Roof for an electronics housing on a mobile robot. Coordinates: x from the robot's mid-plane, y from the housing's middle, z from the deck.

The roof lies on the edges of upright walls whose outer faces are at x = 65 and 201 and y = ±227. The two outer corners are bevelled, from (162, ±227) to (201, ±186). The walls' edges are level at z = 158.5 as far as y = ±174, then fall straight to 130.3 at the ends.

A tower of about 1 kg stands on top, its outer faces at x = 79 and 193 and y = ±172, with 1.5 mm walls. The housing is lowered over a filled rack, which with its cables takes up x = 86 to 182 and y = ±150. Each robot has two identical roofs: 100 a year, indoors.

The walls give the roof three planes, and one folded sheet covers them without a joint across the top. It is 1.5 mm 5052 aluminium, laser cut, with two bends at y = ±174 that drop the ends by about 28°. Its outer corners are cut off along the walls' bevels. The sheet ends flush with the walls' outer faces, so the weld runs along an open edge and can be ground.

The rack has to pass, so the middle is open from x = 83 to 187 and y = ±160, with R5 corners. That leaves 3 mm at the rack's inner side, 5 at its cables and 10 at each end. The tower's welded walls still stand on sheet, 2.5 mm or more from the opening's edge.

The piece is the same from both ends, so one blank serves both housings. It is coated after welding.

The model, in CadQuery:

```python
"""Plinth top. Here z is measured from the floor; the deck lies at z = 354."""

from math import atan2, cos, sin, tan
import cadquery as cq

SKIN = 1.5
PLINTH_IN, PLINTH_OUT, PLINTH_Y, PLINTH_Z, NOSE_Z = 65, 201, 227, 514, 486
BEVEL_X, BEVEL_Y, SLOPE_Y = 162, 186, 174
WELL_X, WELL_Y = (83, 187), 160  # opening under each tower

SIDES = (1, -1)

slope = atan2(PLINTH_Z - NOSE_Z, PLINTH_Y - SLOPE_Y)
bevel = (PLINTH_Y - BEVEL_Y) / cos(slope)

# Bent sheet, with an inside radius of SKIN
outer = [(PLINTH_Y, NOSE_Z), (SLOPE_Y, PLINTH_Z), (-SLOPE_Y, PLINTH_Z), (-PLINTH_Y, NOSE_Z)]
end_y, end_z = PLINTH_Y - SKIN * sin(slope), NOSE_Z - SKIN * cos(slope)
bend_y, bend_z = SLOPE_Y - SKIN * tan(slope / 2), PLINTH_Z - SKIN
inner = [(-end_y, end_z), (-bend_y, bend_z), (bend_y, bend_z), (end_y, end_z)]

part = (
    cq.Workplane("YZ", origin=(PLINTH_IN, 0, 0))
    .polyline(outer + inner)
    .close()
    .extrude(PLINTH_OUT - PLINTH_IN)
    .faces(">Z")
    .edges("|X")
    .fillet(2 * SKIN)
    .faces("-Z")
    .edges("|X")
    .fillet(SKIN)
)

# Bevelled corners, cut square to the slopes
for s in SIDES:
    face = cq.Plane(origin=(0, s * PLINTH_Y, NOSE_Z), xDir=(1, 0, 0), normal=(0, s * sin(slope), cos(slope)))
    corner = (
        cq.Workplane(face)
        .polyline([(BEVEL_X, 0), (PLINTH_OUT, 0), (PLINTH_OUT, -s * bevel)])
        .close()
        .extrude(3, both=True)
    )
    part = part.cut(corner)

well = (
    cq.Workplane("XY", origin=(sum(WELL_X) / 2, 0, PLINTH_Z))
    .rect(WELL_X[1] - WELL_X[0], 2 * WELL_Y)
    .extrude(-SKIN)
    .edges("|Z")
    .fillet(5)
)

result = part.cut(well)
```
